Where a 2.5 mm braided rope leaves its conduit and enters a prosthetic foot, it turns 5 to 8° toward its sheave while running under as much as 880 N, and something must lead it round that bend without wearing it. The place is a 7.5 mm hole through an aluminium block 13 mm thick, with a seat 10.2 mm across and 1.5 mm deep at the top, over which the conduit's foot is screwed down with a 4.5 mm hole for the rope. Two ropes a foot make 60 a year, in a dusty room.

A sharp exit edge would saw at the rope, so the bore opens downward like a trumpet. It is 4 mm wide at the top and then curves outward on a 70 mm radius through 9°, a little more than the rope's steepest 8°. The rope always lies on the arc and never on the lower rim. The pull spreads to 880 / 70, about 13 N per millimetre of arc.

The mouth grows to 5.7 mm, which still leaves 0.9 mm of wall.

Stainless 303 turns cleanly, does not rust in the dust, and takes the polish that a braided rope needs. The body is 0.04 mm over the hole's size, to be pressed in. A rim 9.5 mm across and 1.4 thick lies in the seat under the conduit's foot, so the guide cannot creep out either way.

The model, in FreeCAD:

```python
"""Rope guide. A polished trumpet that leads the running rope from the conduit toward its sheave in a long arc."""

import math
import FreeCAD as App
import Part
from FreeCAD import Vector

EDGE_BREAK, TURNED_BREAK = 0.4, 0.3
TOWER_TOP = 131
HEAD_SEAT = 118
GUIDE_D, GUIDE_PRESS, GUIDE_BORE, GUIDE_BEND, GUIDE_FLARE = 7.5, 0.04, 4, 70, 9  # a trumpet in the aluminium block; the rope leaves it 5 to 8 degrees askew
GUIDE_RIM = 9.5
GUIDE_RIM_T = 1.4
GUIDE_SUNK = 1.5
GUIDE_NECK = TOWER_TOP - HEAD_SEAT - GUIDE_SUNK
GUIDE_MOUTH, GUIDE_THROAT = GUIDE_BORE + 2 * GUIDE_BEND * (1 - math.cos(math.radians(GUIDE_FLARE))), GUIDE_BEND * math.sin(math.radians(GUIDE_FLARE))

r, top = (GUIDE_D + GUIDE_PRESS) / 2, GUIDE_NECK + GUIDE_RIM_T
wall = Part.makePolygon([Vector(x, 0, z) for x, z in (
    (GUIDE_MOUTH / 2, 0), (r - TURNED_BREAK, 0), (r, TURNED_BREAK), (r, GUIDE_NECK), (GUIDE_RIM / 2, GUIDE_NECK), (GUIDE_RIM / 2, top), (GUIDE_BORE / 2 + EDGE_BREAK, top),
    (GUIDE_BORE / 2, top - EDGE_BREAK), (GUIDE_BORE / 2, GUIDE_THROAT))])
half = math.radians(GUIDE_FLARE / 2)
flare = Part.Arc(Vector(GUIDE_BORE / 2, 0, GUIDE_THROAT),
                 Vector(GUIDE_BORE / 2 + GUIDE_BEND * (1 - math.cos(half)), 0, GUIDE_THROAT - GUIDE_BEND * math.sin(half)),
                 Vector(GUIDE_MOUTH / 2, 0, 0)).toShape()
guide = Part.Face(Part.Wire(wall.Edges + [flare])).revolve(Vector(0, 0, 0), Vector(0, 0, 1), 360)

result = guide
Part.show(result)
```
